- Drives a brake disc's 40 mm ribbed-belt pulley 5.5 times as fast as its own shaft, in a pedal trainer.
- Belt: 8 ribs at 2.34 mm pitch, about 19 mm wide. Shaft centres are 242 mm apart.
- Shaft: 25.02 mm, with an 8 × 7 × 22 mm parallel key that stands 3 mm proud.
- Along the shaft, from the spacer's face as zero, the next ring begins at 24 mm. Both neighbours are 33 mm across and clamp the hub between them.
- Torque up to 20 N m, always in one direction, at about 43 rpm.
- The machine is over its weight target, so mass counts.
- Inside a casing, dry. 200 needed yearly.

A ratio of 5.5 to a 40 mm pulley fixes the diameter at 220 mm. At that size the belt pull is only 20 N m ÷ 0.11 m = 182 N, so a solid disc would be mostly dead weight.

I turn it from aluminium 6061, 24 mm wide to fill the stack, and mill six windows. They leave a 12 mm rim, six spokes 12 mm wide and a 64 mm hub, and take out about 1.4 kg of 2.5. Their 8 mm corner radii suit a sturdy cutter.

The rim is plain: the belt's ribs grip on the small pulley, and on the large one the long wrap is enough. That saves cutting grooves. The bore is 25.04 mm, a close slide on the shaft, with a broached keyway. The key's flank carries 1600 N on 14 × 3 mm, or 38 MPa, which aluminium stands.

The model, in build123d:

```python
"""Main pulley."""

from math import atan2, cos, sin, tan
from build123d import *

SHAFT_D = 25
KEY_W = 8
FIT_D = 25.02
PULLEY_W = 24
MAIN_D = 220


def oblong(x0, x1, y0, y1, r=0):
    return [(x0, y0, r), (x1, y0, r), (x1, y1, r), (x0, y1, r)]


def outline(corners, insets=None, wall=0):
    """A face with rounded corners. insets move the side after each corner in; wall is the part of them that all sides share."""
    count = len(corners)
    insets = insets or [0] * count
    points = [Vector(*c[:2]) for c in corners]
    hand = 1 if sum(points[k - 1].cross(points[k]).Z for k in range(count)) > 0 else -1
    ways = [(points[(k + 1) % count] - points[k]).normalized() for k in range(count)]
    bends = []
    for k, corner in enumerate(corners):
        a, b = ways[k - 1], ways[k]
        turn = atan2(a.cross(b).Z, a.dot(b))
        tip = points[k] + (b * insets[k - 1] - a * insets[k]) * (hand / sin(turn))
        r = corner[2] - min(insets[k - 1], insets[k], key=lambda inset: abs(inset - wall)) * (1 if turn * hand > 0 else -1) if any(corner[2:]) else 0
        reach = r * tan(abs(turn) / 2)
        bends.append((tip - a * reach, tip + (b - a).normalized() * (r / cos(turn / 2) - r), tip + b * reach))
    edges = []
    for before, bend in zip(bends[-1:] + bends, bends):
        if (bend[0] - before[2]).length > 1e-6:
            edges.append(Edge.make_line(before[2], bend[0]))
        if (bend[2] - bend[0]).length > 1e-6:
            edges.append(Edge.make_three_point_arc(*bend))
    face = Face(Wire(edges))
    return face if face.normal_at().Z > 0 else -face


def turned(*corners):
    """The half section of a round piece, from corners (diameter, z) or (diameter, z, chamfer)."""
    points, line = [Vector(c[0] / 2, 0, c[1]) for c in corners], []
    for k, (p, c) in enumerate(zip(points, corners)):
        line += [p + (q - p).normalized() * c[2] for q in (points[k - 1], points[(k + 1) % len(points)])] if c[2:] else [p]
    return Face(Wire.make_polygon(line))


def ring(bore, d, length, edge=0.3):
    return turned((bore, 0, edge), (d, 0, edge), (d, length, edge), (bore, length, edge))


def keyway(length):
    """The keyway of a hub, toward +x."""
    extrude(outline(oblong(0, SHAFT_D / 2 + 3.3, -KEY_W / 2, KEY_W / 2)), length, both=True, mode=Mode.SUBTRACT)


def pulley_windows():
    with BuildSketch() as windows:
        Circle(MAIN_D / 2 - 12)
        Circle(32, mode=Mode.SUBTRACT)
        for turn in (0, 60, 120):
            Rectangle(MAIN_D, 12, rotation=turn, mode=Mode.SUBTRACT)
        fillet(windows.vertices(), 8)
    return windows.sketch


with BuildPart() as pulley:
    revolve(ring(FIT_D + 0.02, MAIN_D, PULLEY_W, 0.5))
    extrude(pulley_windows(), PULLEY_W, mode=Mode.SUBTRACT)
    keyway(PULLEY_W)

result = pulley.part
```
